- Lets a gloved hand pull a drone's battery pack off its rail and carry it.
- Pack: 1.3 kg, 215 mm long. Measure from its middle, with z 0 at its underside; the lid's top is at z 70.
- Front fixing: an upright face 25 mm wide, 119.5 mm ahead of the middle, above a small ledge at z 19.5. Screws of 2.9 mm stand at x ±8, z 25 and 34, under a clamp plate.
- A guide loop, 27 mm wide inside, surrounds it at z 60.
- Top fixing: two 2.9 mm screws at x ±7.5, 82 mm behind the middle, under a small plate on the lid.
- Load: a snatch of three times the pack's weight, 38 N.
- It must stand ready to grasp, and give way if something presses on it.
- Sun and rain, −20 to 45 °C; 100 a year.

A rigid handle would stand in the way or break, so this is polyester webbing, 25 mm wide and 1.5 mm thick. Across the two screw holes 28 mm² remain, which puts 38 N at 1.4 MPa.

Plain webbing would lie flat and be hard to grasp in gloves. I set it over a warm form into a low arch. From its front end it rises 52 mm, turns by 80° on a 14 mm radius and runs rearward in a shallow curve. At its highest its underside is about 19 mm above the lid, and the webbing gives further when fingers push under it. It comes back down on the lid about 130 mm behind the front edge.

The last 66 mm lie flat, and the rear screws pass them 10 mm from the end. All six holes are 3.2 mm. They are cut hot along with the ends, which melts the fibres together so that they don't fray.

CAD program (CadQuery, mm):

```python
"""Strap."""

import math
import cadquery as cq

PACK_L = 215
PACK_H = 70
LUG_OUT = 12
STRAP_W = 25
STRAP_T = 1.5
STRAP_START = 20
STRAP_TAIL = 66
STRAP_HOLE = 3.2
STRAP_BENDS = [(80, 14), (30, 200), (-20, 20)]               # angle and middle radius
STRAP_STRAIGHTS = (52, 8)
STRAP_SCREWS = [(x, z) for z in (25, 34) for x in (-8, 8)]
ANCHOR_SCREWS = [(-7.5, 82), (7.5, 82)]


def strap_straights():
    """The handle's four straights; the third is as long as it takes to come down on the lid."""
    z, heading = STRAP_START, 90
    for length, (turn, radius) in zip((*STRAP_STRAIGHTS, 0), STRAP_BENDS):
        a, b = math.radians(heading), math.radians(heading - turn)
        z += length * math.sin(a) + math.copysign(radius, turn) * (math.cos(b) - math.cos(a))
        heading -= turn
    return (*STRAP_STRAIGHTS, (z - PACK_H - STRAP_T / 2) / math.sin(math.radians(-STRAP_BENDS[-1][0])), STRAP_TAIL)


STRAP_Y = -PACK_L / 2 - LUG_OUT - STRAP_T / 2

middle = cq.Workplane("YZ").moveTo(STRAP_Y, STRAP_START)
heading = 90
for length, bend in zip(strap_straights(), (*STRAP_BENDS, None)):
    middle = middle.polarLine(length, heading)
    if bend:
        turn, radius = bend
        a, b = math.radians(heading), math.radians(heading - turn)
        r = math.copysign(radius, turn)
        middle = middle.tangentArcPoint((r * (math.sin(a) - math.sin(b)), r * (math.cos(b) - math.cos(a))))
        heading -= turn

strap_holes = (
    cq.Workplane("XZ", origin=(0, STRAP_Y, 0))
    .pushPoints(STRAP_SCREWS)
    .circle(STRAP_HOLE / 2)
    .extrude(2, both=True)
)
anchor_holes = (
    cq.Workplane("XY", origin=(0, 0, PACK_H - 1))
    .pushPoints(ANCHOR_SCREWS)
    .circle(STRAP_HOLE / 2)
    .extrude(4)
)

handle = (
    cq.Workplane("XY", origin=(0, STRAP_Y, STRAP_START))
    .rect(STRAP_W, STRAP_T)
    .sweep(middle.wire())
    .cut(strap_holes)
    .cut(anchor_holes)
)

result = handle
```
